A motor's wiring chamber is closed by a flat round cover, and the joint must keep out dust and splashed water to IP54. The motor's rear runs warm, at up to about 100 °C.

Measured from the motor's axis: the cover is 67 mm across and lies in a 67.5 mm recess. The chamber's opening is 61 mm across, with four screw bosses of 8 mm standing into it on a 59 mm circle at 45°. A metal spacer, 5 mm across and 1.2 mm long, surrounds each screw and fixes the distance between cover and shield. The cover is lifted for service. We need 2,000 gaskets a year.

The spacers set a gap of 1.2 mm, so the gasket only has to fill it with enough pressure to seal. Silicone sheet of 1.5 mm is squeezed by 0.3 mm, a fifth of its thickness, and silicone bears the 100 °C.

The outline follows the 67 mm cover. The window follows the chamber and its four bosses, with 1 mm radii where they meet, which leaves a sealing band 3 mm wide between the screws. Each boss has a 5 mm hole that holds its spacer. Round that hole 1.5 mm of rubber remains at the narrowest, both toward the chamber and toward the rim.

The part is flat and of one thickness, so a rule die cuts it in one stroke.

The model, in CadQuery:

```python
"""Cover gasket."""

from math import cos, radians, sin
import cadquery as cq

CHAMBER_D = 61
COVER_BOSS_D = 8
COVER_D = 67
COVER_CIRCLE = 59
GASKET_T = 1.5
GASKET_R = 1
COVER_SPACER_D = 5


def polar(radius, angle):
    return radius * cos(radians(angle)), radius * sin(radians(angle))


def ring_of(diameter, count, first):
    """Points spaced evenly round a circle."""
    return [polar(diameter / 2, first + 360 * k / count) for k in range(count)]


COVER_SCREWS = ring_of(COVER_CIRCLE, 4, 45)


def cover_outline(hole):
    return (
        cq.Workplane("XY")
        .circle(COVER_D / 2)
        .pushPoints(COVER_SCREWS)
        .circle(hole / 2)
    )


bosses = (
    cq.Workplane("XY")
    .pushPoints(COVER_SCREWS)
    .circle(COVER_BOSS_D / 2)
    .extrude(GASKET_T)
)
window = (
    cq.Workplane("XY")
    .circle(CHAMBER_D / 2)
    .extrude(GASKET_T)
    .cut(bosses)
    .edges("|Z")
    .filter(lambda e: abs(e.Center().x) > 1 and abs(e.Center().y) > 1)
    .fillet(GASKET_R)
)
gasket = cover_outline(COVER_SPACER_D).extrude(GASKET_T).cut(window)

result = gasket
```
